- Keeps the solder tails under a power board away from the earthed metal base below it.
- Datum, in mm: x back from the drive's front, y from its lower end. The base is flat from x 95 to 164.
- The board's underside is 6.2 above the base and carries up to 380 V.
- Raised module seat on the base: 36 x 87, centred at (130, 135). It must stay bare for heat.
- Four board bosses, 7 across at the root, at x 103 and 151, y 33 and 181.
- A resistor lies on the base up to y 24. A cable bush 9.6 across sits at (159, 137).
- Flame rating V-0; warm, dry air.
- Applied by hand before the board goes in.
- 20,000 a year.

Air alone would insulate 6.2 mm, but a long solder tail or a loose clipping could bridge it. A film on the base removes that risk wherever it lies. I take polycarbonate, V-0 rated and 0.4 mm thick: stiff enough to place by hand, and good for far more than 380 V.

The outline covers x 99 to 153 and y 38 to 176. That stays 1.5 mm clear of the bosses at both ends, and 1.2 mm clear of the cable bush. With 0.3 mm of play round the seat, at least 0.9 mm of that is left. An edge at x 154 would clear the bush by only 0.2 mm, and could lap 0.1 mm onto it. The module's seat is left out with 0.3 mm of play on its three enclosed sides. The cut-out is open at the top, so the sheet is a U that drops round the seat. The seat locates it sideways and stops it upwards, but not downwards, so it is pushed up against the seat before it is pressed down.

All corners have a 1 mm radius, so they don't lift or tear. The film is self-adhesive and cut on a steel-rule die in one stroke.

The part in OpenSCAD (millimetres):

```openscad
// Insulating sheet.

$fn = 96;

MODULE_AT = [130, 135];
MODULE = [34, 85, 5.5];
SINK_BOSSES = [[103, 33], [151, 33], [103, 181], [151, 181]];

SEAT_SIZE = [MODULE[0] + 2, MODULE[1] + 2];
SHEET_T = 0.4;
CORNER_R = 1;

// Its edge keeps clear of the four bosses and the cable bush, and runs round the module's seat.
module insulating_sheet_outline() {
    x0 = SINK_BOSSES[0][0];
    y0 = SINK_BOSSES[0][1];
    x1 = SINK_BOSSES[3][0];
    y1 = SINK_BOSSES[3][1];
    mx = MODULE_AT[0];
    my = MODULE_AT[1];
    w = SEAT_SIZE[0] / 2 + 0.3;
    h = SEAT_SIZE[1] / 2 + 0.3;

    // Rounds the inner and the outer corners alike
    offset(r = CORNER_R) offset(r = -2 * CORNER_R) offset(delta = CORNER_R)
        polygon([
            [x0 - 4, y0 + 5],
            [x1 + 2, y0 + 5],
            [x1 + 2, y1 - 5],
            [mx + w, y1 - 5],
            [mx + w, my - h],
            [mx - w, my - h],
            [mx - w, y1 - 5],
            [x0 - 4, y1 - 5]
        ]);
}

linear_extrude(height = SHEET_T)
    insulating_sheet_outline();
```
